Two links prop the folding platform of a trolley, and this is the drawing for both. One end turns on the 8 mm axle, the other on a 5 mm rivet in the stand, 158.8 mm away. At both ends the link lies flat against a moulded boss, the two faces being in one plane. At the axle there is only 2.3 mm between that boss and the ears that keep the link in place. Away from the ends there is free room on the inner side.

With the platform folded, a plastic finger snaps round the link about 98 from the axle. It wants a 12 mm round whose outer side is level with the boss faces. The greatest load is 152 N of compression. Rain gets everywhere. 200,000 a year, cheap.

Thin ends and a round middle come from one piece of tube: 12 × 1 mm in S235, cut to length, with both ends pressed flat and pierced. Each flat is two walls thick, 2 mm, which fits the 2.3 mm space at the axle.

The ends are pressed to one side of the tube, not to its middle. That puts both flats in one plane against the bosses and leaves the round standing inward, where the finger reaches it. The offset costs little: 152 N at 5 mm off centre adds about 9 MPa to some 4 MPa of compression.

The flats are 30 long and about 18 wide. The holes are 8.3 and 5.2, with 12 and 8 mm of metal from their centres to the ends. The flattened ends nearly close the tube, so a 3 mm hole 100 from the axle lets the zinc plating bath drain.

The model, in CadQuery:

```python
"""Link. A tube along x from the axle's eye, with both ends pressed flat to its top side."""

from math import hypot, pi
import cadquery as cq

TUBE_WALL = 1
RIVET_HOLE = 5.2
AXLE_HOLE = 8.3
KNEE_Y, KNEE_Z = 141, 73  # the rivet that joins stand, bracket and link
LINK, LINK_FLAT, LINK_TAILS = 12, 30, (12, 8)
LINK_VENT, LINK_VENT_AT = 3, 100
LINK_L = hypot(KNEE_Y, KNEE_Z)

start, end = -LINK_TAILS[0], LINK_L + LINK_TAILS[1]
wide, blend = pi * (LINK - TUBE_WALL) / 2 + TUBE_WALL, 1.2 * LINK


def flat_profile(x, inset=0):
    """The pressed tube's outline at x, drawn in by inset."""
    r, half = TUBE_WALL - inset, wide / 2 - TUBE_WALL
    return (
        cq.Workplane("YZ", origin=(x, 0, -TUBE_WALL))
        .moveTo(-half, -r)
        .lineTo(half, -r)
        .threePointArc((half + r, 0), (half, r))
        .lineTo(-half, r)
        .threePointArc((-half - r, 0), (-half, -r))
        .close()
    )


def transition(tip, way, inset):
    """The loft from the flat end to the round tube."""
    return (
        flat_profile(tip + way * LINK_FLAT, inset)
        .workplane(offset=way * blend)
        .moveTo(0, TUBE_WALL - LINK / 2)
        .circle(LINK / 2 - inset)
        .loft(combine=False)
    )


link = (
    cq.Workplane("YZ", origin=(start + LINK_FLAT + blend, 0, -LINK / 2))
    .circle(LINK / 2)
    .circle(LINK / 2 - TUBE_WALL)
    .extrude(end - start - 2 * (LINK_FLAT + blend))
)
for tip, way in ((start, 1), (end, -1)):
    link = (
        link.union(flat_profile(tip).extrude(way * LINK_FLAT))
        .union(transition(tip, way, 0))
        .cut(transition(tip, way, 0.98 * TUBE_WALL))
    )

for x, diameter in (
    (0, AXLE_HOLE),
    (LINK_L, RIVET_HOLE),
    (LINK_VENT_AT, LINK_VENT),  # lets the plating bath drain
):
    link = link.cut(
        cq.Workplane("XY", origin=(x, 0, 0)).circle(diameter / 2).extrude(2 * LINK, both=True)
    )

result = link
```
